The tail roller of a treadmill turns on this fixed axle, which is drawn back to tension the belt. From the inner end, a 6 mm link with a 20.2 mm eye holds it at 0 to 6 mm and another at 548 to 554 mm; then comes a 12 mm plate with a slot in which the axle's end must slide. Two 6205 bearings, 25 mm in bore, sit at 16 to 31 mm and at 487 to 502 mm, and their inner rings need a stop towards the middle. The belt pulls with up to 5 kN, evenly spread. An M8 screw and washer close the slotted end. Indoors, ten a year.

The outer bearing sits furthest from its support, so it governs. Its end takes 2.3 kN at 56 mm, or 132 N m. At the 25 mm seat that is 86 MPa, comfortable for S355.

I start from 30 mm bright bar and leave the middle as it comes; its step down to 25 mm is the stop that each bearing needs. Outside each seat the diameter drops to 24.8 mm, so the bearing slides on freely and is pressed only over the last stretch. The ends are 20 mm, to fit the links' eyes, and the step behind them locates the axle sideways between the links.

The outer end stands 0.3 mm proud of the slotted plate. The washer therefore clamps on the axle and not on the plate, and the axle can still slide when the belt is tensioned. The M8 thread is 20 mm deep. All of it is turning work, then blackened.

The model, in CadQuery:

```python
"""Idler axle, along z. Its inner end lies at z = 1, so every z here is 1 mm more than the distance from that end."""

import math
import cadquery as cq

PITCH = {3: 0.5, 4: 0.7, 5: 0.8, 6: 1, 8: 1.25, 10: 1.5, 12: 1.75, 16: 2, 20: 2.5}
TAP_DRILL = {3: 2.5, 4: 3.3, 5: 4.2, 6: 5, 8: 6.8, 10: 8.5, 12: 10.2, 16: 14}
LEAD_IN = 0.5
BELT_W = 500
BELT_X = 10
INNER_X = 1
INNER_T = 6
OUTER_X = 555
OUTER_T = 12
SPAN_X = INNER_X + INNER_T
HUB_L = 22
ROLLER_BEARING = (25, 52, 15)  # 6205 2RS
AXLE_D = 30
AXLE_END_D = 20
DRAW_LINK = (100, 50, 6, 36)


def tapped(z, m, deep):
    """A blind thread, drilled three pitches deeper."""
    d, depth = TAP_DRILL[m], deep + 3 * PITCH[m]
    point = 0.3 * d
    return turned([(0, z), (m, z), (m, z - deep), (d, z - deep), (d, z - depth), (0, z - depth - point)])


def turned(outline):
    """Revolves a list of (diameter, z) about z."""
    return cq.Workplane("XZ").polyline([(d / 2, z) for d, z in outline]).close().revolve(360, (0, 0), (0, 1))


AXLE_SHOULDERS = (BELT_X + HUB_L, BELT_X + BELT_W - HUB_L)
IDLER_OUT = OUTER_T + 0.3  # the washer on the idler's end leaves it free to slide


def axle_end(tip, plate_face, shoulder):
    """From the tip to the bearing's shoulder; the bearing passes freely until it reaches its seat."""
    seat, way = ROLLER_BEARING[0], math.copysign(1, shoulder - tip)
    start = shoulder - way * (ROLLER_BEARING[2] + 1)
    return [(AXLE_END_D - 1, tip), (AXLE_END_D, tip + way * LEAD_IN), (AXLE_END_D, plate_face), (seat - 0.2, plate_face), (seat - 0.2, start - way),
            (seat, start), (seat, shoulder), (AXLE_D, shoulder)]


outer_tip = OUTER_X + IDLER_OUT
inner_end = axle_end(INNER_X, SPAN_X, AXLE_SHOULDERS[0])
outer_end = axle_end(outer_tip, OUTER_X - DRAW_LINK[2], AXLE_SHOULDERS[1])

axle = turned([(0, INNER_X), *inner_end, *outer_end[::-1], (0, outer_tip)])
result = axle.cut(tapped(outer_tip, 8, 20))
```
